An underwater vehicle of up to 125 kg needs a bumper on each corner of its plastic deck, to take knocks against steel at 0.5 m/s, in seawater and in sun on a ship's deck; 48 are needed a year. Measured from the square corner of the 25 mm thick deck, each of the two edges has tapped M6 holes at 30 and 110 mm, 18 mm above the deck's underside, with a side plate flush below one of them and a float set back 4 to 5 mm above. The bumper may stand out 30 mm from the edges, reach 30 mm above and below the line of holes, and run 180 mm along each edge.

The knock carries ½ x 125 x 0.5² = 16 J. Stopped over 10 mm of squeeze, that is a mean force of 1.6 kN, so the pad is solid rubber. EPDM stands sun, ozone and seawater.

At 48 a year a simple press mould pays. It parts at half height, where the D-shaped section is thickest, and a slide for each leg forms the screw holes.

The section is 44 mm high and 20 mm thick, so it laps the 25 mm deck edge above and below. It sweeps round the corner at full thickness, with no screw within 30 mm of the point that hits first. Each leg is 143 mm long and ends in a 45° bevel that lets ropes and edges slide off. A half-round opening pierces each bevel.

Counterbores 16 mm deep sink an M6 button head and washer 11 mm below the crown, so a knock that squeezes a leg by 10 mm stops 1 mm short of the screw heads. Counterbores 8 mm deep would sink them only 3 mm, and the same knock would strike steel after 3 mm. Each washer bears on the 4 mm of rubber that is left, and M6 x 20 screws reach 14 mm into the deck.

The part in CadQuery (millimetres):

```python
"""Corner pad."""

import cadquery as cq

PAD_T = 20
PAD_H = 44
PAD_LEG = 143
PAD_SCREWS = (30, 110)
PAD_SEAT = 4  # rubber under each washer; the screw heads lie 11 below the crown, out of reach of a 10 mm squeeze
PAD_EYE, PAD_EYE_AT = (6, 8), 138  # the deck shows through a half-round opening in each bevel

section = (
    cq.Sketch()
    .arc((0, -PAD_H / 2), (PAD_T, 0), (0, PAD_H / 2))
    .close()
    .assemble()
)

# bevelled ends
bevel = (
    cq.Workplane("XY")
    .polyline([(6, -PAD_LEG), (PAD_T + 1, -PAD_LEG), (PAD_T + 1, 15 - PAD_LEG)])
    .close()
    .extrude(PAD_H, both=True)
)

eye_plane = cq.Workplane("YZ", origin=(0, -PAD_EYE_AT, 0))
pad_eye = (
    cq.Workplane("YZ", origin=(0, -PAD_EYE_AT, 0))
    .ellipse(*PAD_EYE)
    .extrude(PAD_T)
    .intersect(eye_plane.box(PAD_H, PAD_H, PAD_T, centered=(False, True, False)))
)

leg = (
    cq.Workplane("XZ")
    .placeSketch(section)
    .extrude(PAD_LEG)
    .cut(bevel)
    .cut(pad_eye)
    .copyWorkplane(cq.Workplane("YZ", origin=(PAD_T, 0, 0)))
    .pushPoints([(-p, 0) for p in PAD_SCREWS])
    .cboreHole(6.6, 13, PAD_T - PAD_SEAT, depth=PAD_T)
)

corner = cq.Workplane("XZ").placeSketch(section).revolve(90, (0, 0, 0), (0, 1, 0))

result = corner.union(leg).union(leg.mirror(cq.Vector(1, -1, 0), (0, 0, 0)))
```
